Layer between a drone's battery and the metal deck beneath it. Datum: the centre of the battery's nose, y rearward.

- The battery is a soft pack, 35 x 74 mm and 145 g, strapped down. It must not slide, nor touch metal.
- Under it the deck has two openings. The first spans x = ±20 and y = 8.8 to 39.8, the second x = ±10.5 and y = 57.8 to 97.8.
- From y = 45.8 rearward the deck is 35 mm wide, and a strap passes close along its edges.
- The battery cover leaves at most 2 mm of height for this layer.
- A 5 g landing presses the battery down with 7 N.
- It stays on the deck when batteries are changed.
- One a year, as light as will do.

Rubber does both jobs: it grips the pack under the strap and keeps soft cells off metal edges. A 1 mm sheet uses half the height allowed. It is cut flat and glued to the deck.

The outline is the battery's own, 35 x 74 mm, so nothing sticks out under the strap. Where the deck is open, rubber would only add mass, so the pad has two windows too. They are smaller than the deck's: the first, 27 x 27 mm, leaves a lip of 1.7 mm at the front edge and 2.3 mm at the rear. The second, 17 x 10 mm, leaves 2 mm at each side. The battery therefore never meets the metal edge.

Strips 4 mm wide beside the first window bridge the deck's wider opening. They carry little, but keep the pad in one piece for gluing.

The part in FreeCAD (millimetres):

```python
"""Grip pad. The origin is under the pack's nose."""

import FreeCAD as App
import Part
from FreeCAD import Vector

GRIP_PAD, PAD_WINDOWS = (35, 74, 1), [(0, 24, 27, 27, 6), (0, 65, 17, 10, 4)]  # it covers all the metal under the pack


def rounded_plate(x, y, width, length, corner):
    """A plate as thick as the pad, centred on (x, y), with rounded corners."""
    plate = Part.makeBox(width, length, GRIP_PAD[2], Vector(x - width / 2, y - length / 2, 0))
    upright = [e for e in plate.Edges if e.BoundBox.ZLength > GRIP_PAD[2] / 2]
    return plate.makeFillet(corner, upright)


def windows(rows):
    """Rounded openings, each (x, y, width, length, corner)."""
    return [rounded_plate(*row) for row in rows]


pad = rounded_plate(0, GRIP_PAD[1] / 2, *GRIP_PAD[:2], 2)
for opening in windows(PAD_WINDOWS):
    pad = pad.cut(opening)

result = pad
Part.show(result)
```
